This piece joins a gripper tool to a small robot arm. Datum: the centre of the tool body's top face, y to the rear.

- Arm side: flange ISO 9409-1-50-4-M6, 63 mm across. It has a 31.5 mm centring recess 6 deep, four M6 threads at 45° on a 50 mm circle, and a 6 mm pin hole at (0, 25).
- Tool side: four M6 threads, 10 deep, at (±45, ±25), and two 6 H7 holes, 6 deep, at (−45, 15) and (45, −15).
- The arm's joint above the flange is 76 mm across. The tool must be unscrewed from above while this piece stays on the arm.
- Any tool must fit any arm without re-teaching.
- Load: 5 kg, 180 mm from the flange's centre, in any direction.
- Keep it light; the arm carries it. 300 a year.

Two bolt patterns have to meet in one thin piece. The arm's screws go in first, from below, with their heads sunk 6.5 mm in wells. The tool's bolts pass down through the corners, 51 mm from the centre, where the arm's joint leaves room for a key.

The plate is 105 × 67 × 9.5 mm, milled from 6061. Only a 63 mm disc, raised 2 mm, touches the flange. A spigot with 0.04 mm of play centres it, and a pin sets the angle. All three dowels are pressed in here and slip into their neighbours; 5 mm holes behind the tool's two let them be knocked out. Spigot and dowel holes are the features to hold closely.

The tool's four bolts lie the same after a half turn. With dowels at (−45, 15) and (45, −15) the pins would too, and a tool could be bolted on back to front, 180° from where it was taught. So the second dowel hole, with its knock-out hole, lies at (45, −12). Turned round, the tool goes onto its pins only 3 mm off centre, where the bolts miss their threads and it can't be bolted on. The tool body's designer is asked to move that body's hole from (45, −15) to (45, −12) as well; a body without this change doesn't go onto these pins.

The load is 5 × 9.81 × 0.18 = 8.8 N m. Over the 35 mm between the flange screws' rows that is about 125 N a screw, so metal can go: two side pockets leave a floor of at least 3 mm, and a 26 mm pocket, 12 mm deep, hollows the middle.

The part in CadQuery (millimetres):

```python
"""Robot coupler."""

import math
import cadquery as cq

CLEARANCE = {2: 2.4, 3: 3.4, 4: 4.5, 6: 6.6}
LEAD_IN = 0.3
REAM_STOCK = 0.2
REAM_RUN_OUT = 0.5
DOWEL_PRESS = 0.02
DOWEL_SEAT = 6.5
BOLTS = [(x, y) for x in (-45, 45) for y in (-25, 25)]
DOWELS = [(-45, 15), (45, -12)]  # uneven, so that a tool fits one way only
DOWEL_D = 6
PLATE_L, PLATE_W, PLATE_T, PLATE_CORNER, FLANGE_BLEND, KNOCK_OUT_D = 105, 67, 9.5, 3, 1.5, 5
FLANGE_D, FLANGE_RISE, FLANGE_CIRCLE, SPIGOT_D, SPIGOT_H, SPIGOT_PLAY = 63, 2, 50, 31.5, 4, 0.04
FLANGE_SCREWS = [(FLANGE_CIRCLE / 2 * math.cos(math.radians(a)), FLANGE_CIRCLE / 2 * math.sin(math.radians(a))) for a in range(45, 360, 90)]
FLANGE_PIN = (0, FLANGE_CIRCLE / 2)
FLANGE_WELL_D, FLANGE_WELL_DEPTH = 11, 6.5
HUB_POCKET_D, HUB_POCKET_DEPTH = 26, 12
SIDE_POCKET_X, SIDE_POCKET_W, SIDE_POCKET_L, SIDE_POCKET_R, SIDE_POCKET_DEPTH = 32.5, 13, 54, 5.5, 6.5
FLANGE_Z = PLATE_T + FLANGE_RISE
UNDERSIDE = cq.Plane(origin=(0, 0, 0), xDir=(1, 0, 0), normal=(0, 0, -1))


def under(points):
    """Points of the part as seen on the underside, where y is reversed."""
    return [(x, -y) for x, y in points]


def seat(work, points, d, depth):
    """A hole that something is pushed into, with its lead-in."""
    return work.pushPoints(points).cskHole(d, d + 2 * LEAD_IN, 90, depth)


def reamed(work, points, d, depth):
    return (
        seat(work, points, d, depth)
        .pushPoints(points)
        .hole(round(d - REAM_STOCK, 1), depth + REAM_RUN_OUT)
    )


def side_pockets():
    return (
        cq.Workplane("XY")
        .pushPoints([(-SIDE_POCKET_X, 0), (SIDE_POCKET_X, 0)])
        .rect(SIDE_POCKET_W, SIDE_POCKET_L)
        .extrude(SIDE_POCKET_DEPTH)
        .edges("|Z")
        .fillet(SIDE_POCKET_R)
    )


coupler = (
    cq.Workplane("XY")
    .rect(PLATE_L, PLATE_W)
    .extrude(PLATE_T)
    .edges("|Z")
    .chamfer(PLATE_CORNER)
    .union(cq.Workplane("XY").circle(FLANGE_D / 2).extrude(FLANGE_Z))
    .edges("%CIRCLE")
    .edges("<Z")
    .fillet(FLANGE_BLEND)
    .union(cq.Workplane("XY").circle((SPIGOT_D - SPIGOT_PLAY) / 2).extrude(FLANGE_Z + SPIGOT_H))
    .faces(">Z")
    .edges()
    .chamfer(LEAD_IN)
    .cut(side_pockets())
    .cut(cq.Workplane("XY").circle(HUB_POCKET_D / 2).extrude(HUB_POCKET_DEPTH))
)

coupler = (
    coupler.copyWorkplane(cq.Workplane(UNDERSIDE))
    .pushPoints(under(BOLTS + FLANGE_SCREWS))
    .hole(CLEARANCE[6], FLANGE_Z)
    .pushPoints(under(FLANGE_SCREWS))
    .hole(FLANGE_WELL_D, FLANGE_WELL_DEPTH)
)
coupler = (
    reamed(coupler, under(DOWELS), DOWEL_D - DOWEL_PRESS, DOWEL_SEAT)
    .pushPoints(under(DOWELS))
    .hole(KNOCK_OUT_D, PLATE_T)
)

flange_top = coupler.copyWorkplane(cq.Workplane("XY", origin=(0, 0, FLANGE_Z)))
result = reamed(flange_top, [FLANGE_PIN], DOWEL_D - DOWEL_PRESS, DOWEL_SEAT)
```
